Students change the battery of a walking robot without tools, and this part keeps the pack in its bay and covers the battery's leads. Datum: midway between the hip axes, y backward, z up, in mm. The bay ends at y = 57; its mouth is 35.4 wide, from z = −3 to 20. Its roof, 1.5 thick, runs on 5 mm with a slot 14.6 × 2.4 at the mouth's plane. Below the mouth a keel, x = ±11 and down to z = −12, has an M3 thread at (−4, −8). Two 3.5 mm leads leave the pack at x = 11.5, run back to y = 72, sag to z = −15 and turn up into a plug centred at x = 34, y = 60, whose lower end is at z = 5. The back cover is 2.2 thick, with its face at y = 76 and its lower edge at z = 18.2; stay inside that face and clear of the cover, above z = −20 and within x = 50. When the 2.9 kg robot falls backward, this part may hit the floor. Yearly need: 400.

It must keep the pack in, cover two looping leads and take a fall, so plate and hood are one piece. The hood is a thin, lopsided box; printed in PA12 powder it needs no mould at 400 a year, and the nylon gives a little in a blow.

The plate is 20 mm wide and 5 mm thick, because it carries the hood. A 14 mm wide, 2 mm thick tongue hooks into the slot in the roof, so one thumb screw in the keel is enough.

The hood reaches from x = 5.5 to 45 and from z = −17.5 to 17.5. With 2 mm walls its floor lies at z = −15.5, just under the leads' lowest bend. It is open toward the pack and upward to the plug. It is deepest, to y = 75, next to the plate, where its side wall is 4 mm thick and stands over the keel. A fall therefore presses on the keel and not on the leads.

The part in CadQuery (millimetres):

```python
"""Battery door. Hooks into the tray's roof, and is held by one thumb screw. Its hood shuts in the pack's cores and plug, and passes a fall on to the tray's keel."""

import math

import cadquery as cq

M3_CLEAR = 3.4
BAY = (35.4, 23)
BAY_WALL = 1.5
BAY_FLOOR = -3
BAY_END = 57
DOOR_W = 20
DOOR_T = 2
DOOR_PLATE = 5
DOOR_TONGUE = 14
DOOR_SCREW = (-4, -8)
HOOD_X, HOOD_Z, HOOD_Y = (5.5, 45), (-17.5, 17.5), (75, 70.5)  # the door's hood over the pack's cores and plug; it is deepest where the tray stands behind it


def across(y):
    """The upright plane at y, seen from the front; a negative extrusion goes toward +y."""
    return cq.Workplane("XZ", origin=(0, y, 0))


BAY_ROOF = BAY_FLOOR + BAY[1]


def hood(inset):
    """The door's hood; with an inset, its room, which is open to the front and up into the back shell. The wall over the keel is twice as thick."""
    (inner, outer), (low, high), (deep, shallow) = HOOD_X, HOOD_Z, HOOD_Y
    slope = (shallow - deep) / (outer - inner)
    left, right, start = inner + 2 * inset, outer - inset, BAY_END - inset

    def roof(x):
        return deep + slope * (x - inner) - inset * math.hypot(1, slope)

    return (
        cq.Workplane("XY", origin=(0, 0, low + inset))
        .polyline([(left, start), (right, start), (right, roof(right)), (left, roof(left))])
        .close()
        .extrude(high - low)
        .edges("|Y and <Z and <X")
        .fillet(7 - inset)
        .edges("|Y and <Z and >X")
        .fillet(16 - inset)
        .faces(">Y")
        .edges("not >Z")
        .fillet(3 - inset)
    )


side, foot, top = DOOR_W / 2, DOOR_SCREW[1] - 6, BAY_ROOF - 0.3

plate = (
    across(BAY_END)
    .polyline([(-side - 1, foot), (side - 1, foot), (side - 1, top), (-side - 1, top)])
    .close()
    .moveTo(*DOOR_SCREW)
    .circle(M3_CLEAR / 2)
    .extrude(-DOOR_PLATE)
    .edges("|Y and <Z and <X")
    .fillet(5)
    .edges("|Y and >Z")
    .fillet(1)
)

tongue = (
    across(BAY_END)
    .moveTo(0, (top + BAY_ROOF + BAY_WALL) / 2)
    .rect(DOOR_TONGUE, BAY_ROOF + BAY_WALL - top)
    .extrude(-DOOR_T)
    .edges("|Y and >Z")
    .fillet(0.8)
)

result = plate.union(tongue).union(hood(0)).cut(hood(DOOR_T))
```
